The left side member of a tracked mower's welded frame. It carries two pivots of the linkage that lifts the cutting deck.

Sizes run rearward from the frame's front face and up from the member's underside.

- Meets a front beam, a 30 × 70 mm tube, at a flush right-angled corner.
- Two pivot pins, 11.9 mm in diameter, cross it at 78 and 378 mm, 52 mm up. Each brings up to 540 N, about 8 mm inboard of the inner face, and must stay square.
- A side plate is welded to the outer face from 118 mm rearward.
- Two lugs, 18 mm between centres, are welded on the top face from 277 to 340 mm. They hold the turnbuckle that sets the deck's height, which pushes them rearward with up to 1000 N in all, 34 mm above that face.
- A gear motor dips 16 mm below the top face; at that face it begins at 544 mm. A 3 mm plate closes the member's rear end ahead of it.
- Lifting the machine by the front beam puts 710 N on this member.
- Outdoors, washed down, powder coated after welding.
- 500 a year.

The pins stick out to one side, so they need two supports some way apart. A rectangular tube gives them two walls, 28 mm between centres. I take 30 × 70 × 2 mm in S235, which matches the front beam and welds well.

The inner wall sees 540 × 36.7 / 28 = 708 N, or 30 MPa on a pin's width. The lift at the front acts 103 mm ahead of the side plate: 73 N m on 6.4 cm³ is 11 MPa. The turnbuckle tips its lugs with 17 N m each, which puts 6 × 17,000 / 63² = 26 N/mm on the ends of their feet. These stand 5 mm from the side walls' centres, so the top wall bends with 26 × 5 × 23 / 28 = 107 N mm per mm of length. That is 160 MPa, and S235 yields at 235. Two millimetres of wall is enough.

The tube is sawn 540 mm long, which leaves room for the closing plate ahead of the motor. The front is mitred at 45°, so no open end shows at the corner. Both pivot holes are 12.2 mm and go through both walls in line, drilled in a jig. Once the frame is welded shut, the tube would hold water, so a 6 mm drain goes through the underside 30 mm from the rear.

CAD program (build123d, mm):

```python
"""Left rail, mirrored from the right one. The front is -y, and the outer face is at +x.

The solid's y = 0 lies 380 mm behind the frame's front face, and its z = 0 at half the tube's height, 35 mm above the underside.
RAIL_Z and PIVOT_Z are heights above the floor.
"""

from build123d import *

FRAME_FRONT = -380
RAIL_END = 160
RAIL_Z = 258
TUBE_W, TUBE_H, TUBE_WALL, TUBE_R = 30, 70, 2, 4
RAIL_MID = RAIL_Z + TUBE_H / 2
RAIL_HOLE, VENT_D = 12.2, 6  # for the pivot pins; drains each closed tube
PIVOT_Y, PIVOT_Z = (-302, -2), 310


def tube_section():
    with BuildSketch() as section:
        RectangleRounded(TUBE_W, TUBE_H, TUBE_R)
        RectangleRounded(TUBE_W - 2 * TUBE_WALL, TUBE_H - 2 * TUBE_WALL, TUBE_R - TUBE_WALL, mode=Mode.SUBTRACT)
    return section.sketch


DOWN = (Align.CENTER, Align.CENTER, Align.MAX)


def make_right_rail():
    with BuildPart() as rail:
        extrude(Plane.XZ.offset(-RAIL_END) * tube_section(), RAIL_END - FRAME_FRONT)
        split(bisect_by=Plane((0, FRAME_FRONT + TUBE_W / 2, 0), z_dir=(-1, 1, 0)))
        with BuildSketch(Plane.YZ):
            with Locations(*[(y, PIVOT_Z - RAIL_MID) for y in PIVOT_Y]):
                Circle(RAIL_HOLE / 2)
        extrude(amount=TUBE_W, both=True, mode=Mode.SUBTRACT)
        with Locations((0, RAIL_END - TUBE_W, 0)):
            Cylinder(VENT_D / 2, TUBE_H, align=DOWN, mode=Mode.SUBTRACT)
    return rail.part


with BuildPart() as rail:
    add(mirror(make_right_rail(), Plane.YZ, mode=Mode.PRIVATE))

result = rail.part
```
